A 19.05 mm lift shaft runs across an aerator's body and turns a part of a turn each time the tines are raised. It runs in three plain bearing bosses, 35 mm in diameter and 24 mm long, and each boss needs a foot that fixes it to a flat frame plate with the shaft square to that plate. From the shaft's centre, the frame's two M8 holes lie 31 mm to either side on a level line. The worst load is at the middle bearing: 1.6 kN, nearly level and square to the shaft, at half the boss's length. The shaft passes right through that foot. Three per machine make 600 a year, exposed to damp and soil.

The load acts half a boss length off the foot, so it tips the boss as well as pushing it. With a 5 mm plate the lever is 12 + 2.5 = 14.5 mm, and 1.6 kN x 14.5 mm = 23 Nm. Bolts 62 mm apart hold that with 374 N each. At the boss's edge the plate bends at 374 N x 13.5 mm = 5 Nm over 167 mm³, or 30 MPa, so 5 mm S235 is ample.

The plate is 84 x 40 mm with 8 mm corners. The 40 mm height leaves a ledge of 2.5 mm above and below the boss for its weld. Between the boss and a 13 mm hexagon there are still 6 mm at the corners.

The centre hole is 22 mm, so the shaft runs only in the boss and never touches the foot. Laser cutting gives the outline and all three holes in one step. Boss and foot are welded, then powder coated.

CAD program (OpenSCAD, mm):

```openscad
// Retractor flange.

$fn = 96;

PLATE_T = 5;
M8 = 9;
SIDES = [1, -1];
RETRACTOR_SPAN = 62;

eps = 0.01;

module plate() {
    linear_extrude(PLATE_T)
        offset(r = 8)
            offset(delta = -8)
                square([RETRACTOR_SPAN + 22, 40], center = true);
}

module hole(d) {
    translate([0, 0, -eps])
        cylinder(d = d, h = PLATE_T + 2 * eps);
}

difference() {
    plate();
    hole(22);
    for (s = SIDES)
        translate([s * RETRACTOR_SPAN / 2, 0, 0])
            hole(M8);
}
```
